- Carries a survey antenna on top of a drone's mast and joins its cable to it.
- Mast: aluminium tube, 10 mm outside, 8 mm bore, with the cable inside.
- Cable jack: 1/4-36 thread, 9 mm long, above a hexagonal collar 8 mm across flats and 2.5 mm thick. A 4 mm tail runs 8 mm below the collar's upper face.
- Panel nut: 7.9 mm across flats, 1.8 mm thick. The antenna screws on above it.
- Antenna: 22 g, 41 mm high, upright on the mast's axis.
- Strong vibration from the rotors, outdoors.
- One per craft, 50 a year.

Everything here lies on one axis, so this is a lathe part: 6061-T6, 14 mm across and 20 mm high, bored from its open end.

The lower bore is 10.1 mm wide and 14 mm deep. It slides over the mast with 0.05 mm a side for adhesive, and gives about 440 mm² of bond for a 22 g antenna. A small step to 9.5 mm stops the tube. The 4 mm of room above it takes the jack's collar, which is 9.2 mm over its corners, while the tail hangs into the mast.

The roof is 2 mm thick with a 6.6 mm hole. Roof and nut use 3.8 mm of the jack's thread, which leaves 5.2 mm for the antenna.

The jack is kept from turning by epoxy, since the bore alone can't do it. Its room is round and leaves only 0.75 mm beside the collar's flats, too little for a spanner, and the mast then shuts the collar in. Left loose, the jack could turn with the nut or the antenna and twist its cable. So before the head goes on the mast, the collar is bedded in epoxy over its full 2.5 mm height, clear of the thread, with the nut finger-tight. The nut is tightened once the epoxy has cured round the collar's six flats. The jack can't be changed without the head after that, but the glued mast shuts it in anyway.

The model, in FreeCAD:

```python
"""Mast head."""

import FreeCAD as App
import Part
from FreeCAD import Vector

CLEAR = {3: 3.4, 4: 4.5, 6.35: 6.6, 8: 8.2, 10: 10.2}
SMA_D = 6.35
LEAD_IN = 0.3
MAST_SOCKET = 10.1
# The jack's collar is bedded in epoxy in its room, which keeps it from turning
MAST_HEAD_D, MAST_HEAD_H, MAST_HEAD_GRIP, MAST_HEAD_WALL, JACK_ROOM = 14, 20, 14, 2, 9.5


def half_section(points):
    """The half section of a round piece, from (radius, z) corners."""
    corners = [Vector(r, 0, z) for r, z in points]
    return Part.Face(Part.makePolygon(corners + corners[:1]))


outside, socket, room, hole, roof = MAST_HEAD_D / 2, MAST_SOCKET / 2, JACK_ROOM / 2, CLEAR[SMA_D] / 2, MAST_HEAD_H - MAST_HEAD_WALL
head = half_section([
    (socket + LEAD_IN, 0), (outside - LEAD_IN, 0), (outside, LEAD_IN), (outside, MAST_HEAD_H), (hole, MAST_HEAD_H),
    (hole, roof), (room, roof), (room, MAST_HEAD_GRIP), (socket, MAST_HEAD_GRIP), (socket, LEAD_IN),
]).revolve(Vector(0, 0, 0), Vector(0, 0, 1), 360)

result = head
Part.show(result)
```
